This cross-member joins the front tips of a warehouse robot's two suspension arms and carries the front caster. Heights are from the caster's mounting face, other distances from its axis.

- Caster: 60 mm flange, M16 stem 41 mm high, 30 mm washer, lock nut.
- Arm tips: 18 mm wide, 281 mm to each side, soles 45 mm up. M8 screws 4 mm ahead and 35 mm behind reach 21 mm below the soles.
- Travel stops: 12 mm posts, 94 mm to each side and 35 mm behind. Their buffers face each other at −3.7 and +19.7 mm, and must allow 3.7 mm each way.
- A deck lies 56 mm up; the beam rises 6 mm towards it.
- Batteries begin 17 mm behind, from 139.5 to 270.5 mm out. Their straps, 180 to 206 mm to each side, reach 5 mm ahead and lift out upwards.
- Shell posts, 13 mm across flats, stand 158 mm to each side and 37 mm ahead, and rise past the beam.
- Load: 2.7 kN up at the caster, 180 Nm of twist between the ends.
- 3,000 a year.

Twist and bending act together, so I make the beam a solid bar, 30 wide and 44 high, sand cast in A356 with 1.5° of draft. Beside the caster's boss the moment is 1.35 kN × 243 mm = 328 Nm, about 35 MPa. The twist adds 20 MPa of shear.

The worst place is the slanting step inboard of the battery straps, where the shell posts leave the bar only 23 mm wide at its foot and 22 on average. There the load bends it by 1.35 kN × 115 mm = 155 Nm and, 13 mm off the caster's axis, twists it by 18 Nm. On the 39° slant these and the 180 Nm add up to 198 × cos 39° + 155 × sin 39° = 251 Nm of twist, about 48 MPa of shear. A356-T6 yields at 165 MPa, or 95 in shear, so it holds twofold. As cast, the alloy would yield at about half that and have no margin, so the castings must be heat-treated to T6.

The caster's boss is 72 mm long fore and aft. Its nut sits in a 42 mm well, on a seat 16 mm up, so the stem ends below the beam's top and clears the deck.

At the battery straps the bar steps forward to 7 mm ahead of the caster's axis, and the straps lift out past it. Its ends turn back beside the batteries and rise to the 45 mm seats, with M8 threads 24 mm deep for the screws' 21 mm.

Two ears, 16 mm high with 16 mm holes, lie between the stop buffers and leave 3.7 mm each way. Both arm seats are milled in one set-up, so the arms sit level.

The model, in CadQuery:

```python
"""Caster beam. Heights run from the floor and the front is toward -y: the caster's mounting face is at z = 100, its axis at x = 0, y = -335."""

import math
import cadquery as cq

DRAFT = 1.5
STOCK = 2.5
WHEEL_D = 200
CARRIER_X = 208
AXLE_Z = WHEEL_D / 2
CASTER_Y = 335
CASTER_H = 100
ARM_IN = 64
ARM_OUT = 82
TIP_SOLE = 45
TIP_FROM = -288
TIP_END = -351
TIP_BOLT_YS = (-300, -339)
BEAM_TOP, BEAM_END, NUT_SEAT, NUT_WELL, EAR_TOP, EAR_HOLE = 144, CARRIER_X + ARM_OUT + 1, 116, 42, 116, 16
BEAM_W, BEAM_NECK, BEAM_BOSS = 30, -342, 36
BEAM_SEAT, BEAM_SEAT_X, BEAM_RAMP_X, BEAM_THREAD = AXLE_Z + TIP_SOLE, CARRIER_X + ARM_IN - 1, 262, 24
SLEEVE_X = 94
SLEEVE_Y = -300
PITCH = {3: 0.5, 4: 0.7, 5: 0.8, 6: 1, 8: 1.25, 10: 1.5, 16: 2}
SIGNS = (1, -1)
TIP_BOLTS = [(s * (CARRIER_X + (ARM_IN + ARM_OUT) / 2), y) for s in SIGNS for y in TIP_BOLT_YS]
SLEEVES = [(s * SLEEVE_X, SLEEVE_Y) for s in SIGNS]


def holes(body, d, z0, z1, at):
    return body.cut(cq.Workplane("XY", origin=(0, 0, z0)).pushPoints(at).circle(d / 2).extrude(z1 - z0))


def tapped(body, d, mouth, end, at):
    """Blind threads, with the tap drill three pitches deeper."""
    body = holes(body, d, mouth, end, at)
    return holes(body, round(d - PITCH[d] + 0.01, 1), mouth, end + math.copysign(3 * PITCH[d], end - mouth), at)


def section(outline, z, inset=0):
    """The rounded outline at height z, moved inward by inset; its corners run counterclockwise."""
    arcs = []
    for i, (x, y, radius) in enumerate(outline):
        corner = cq.Vector(x, y)
        before = (corner - cq.Vector(*outline[i - 1][:2])).normalized()
        after = (cq.Vector(*outline[(i + 1) % len(outline)][:2]) - corner).normalized()
        n0, n1 = cq.Vector(-before.y, before.x), cq.Vector(-after.y, after.x)
        # hollow corners have a negative radius
        r = math.copysign(radius, before.cross(after).z)
        center = corner + (n0 + n1) * (r / (1 + n0.dot(n1)))
        arcs.append([center - n * (r - inset) for n in (n0, (n0 + n1).normalized(), n1)])

    wire = cq.Workplane("XY", origin=(0, 0, z)).moveTo(arcs[0][0].x, arcs[0][0].y)
    for i, (start, middle, end) in enumerate(arcs):
        if i:
            wire = wire.lineTo(start.x, start.y)
        wire = wire.threePointArc((middle.x, middle.y), (end.x, end.y))
    return wire.close().val()


def beam_casting():
    """It steps forward round the feet of the battery straps, and its ends reach back beside the batteries as seats for the suspension arms."""
    sole, end, top = CASTER_H - STOCK, BEAM_END + STOCK, BEAM_SEAT + STOCK
    back, nose = TIP_END + BEAM_W, BEAM_NECK - BEAM_W
    half = [(14, -CASTER_Y - BEAM_BOSS, 20), (38, TIP_END, 20), (151, TIP_END, 20), (177, nose, 20), (209, nose, 20), (240, TIP_END, 20), (end, TIP_END, 5),
            (end, TIP_FROM, 5), (BEAM_SEAT_X, TIP_FROM, 5), (BEAM_SEAT_X, back, 6), (231, back, 12), (210, BEAM_NECK, 12), (176, BEAM_NECK, 12), (155, back, 12),
            (38, back, 20), (14, BEAM_BOSS - CASTER_Y, 20)]
    outline = half + [(-x, y, radius) for x, y, radius in half[::-1]]
    inset = (top - sole) * math.tan(math.radians(DRAFT))
    body = cq.Workplane(obj=cq.Solid.makeLoft([section(outline, sole), section(outline, top, inset)], True))

    ramp_foot = BEAM_RAMP_X - (top - BEAM_TOP) * math.tan(math.radians(60))
    body = body.cut(
        cq.Workplane("XZ")
        .polyline([(-ramp_foot, BEAM_TOP), (ramp_foot, BEAM_TOP), (BEAM_RAMP_X, top), (-BEAM_RAMP_X, top)])
        .close()
        .extrude(500, both=True)
    )

    ear = (
        cq.Workplane("XY", origin=(0, 0, sole))
        .placeSketch(cq.Sketch().rect(32, 46).vertices().fillet(12))
        .extrude(EAR_TOP + STOCK - sole, taper=DRAFT)
    )
    for x, y in SLEEVES:
        body = body.union(ear.translate((x, y - 7, 0)))
    return body


stem = [(0, -CASTER_Y)]
beam = beam_casting().intersect(
    cq.Workplane("XY", origin=(0, 0, CASTER_H)).box(2 * BEAM_END, 800, BEAM_SEAT - CASTER_H, centered=(True, True, False))
)
beam = holes(beam, NUT_WELL, NUT_SEAT, BEAM_TOP, stem)
beam = holes(beam, 16.5, CASTER_H, NUT_SEAT, stem)
beam = holes(beam, NUT_WELL, EAR_TOP, EAR_TOP + STOCK, SLEEVES)
beam = holes(beam, EAR_HOLE, CASTER_H, EAR_TOP, SLEEVES)
beam = tapped(beam, 8, BEAM_SEAT, BEAM_SEAT - BEAM_THREAD, TIP_BOLTS)

result = beam
```
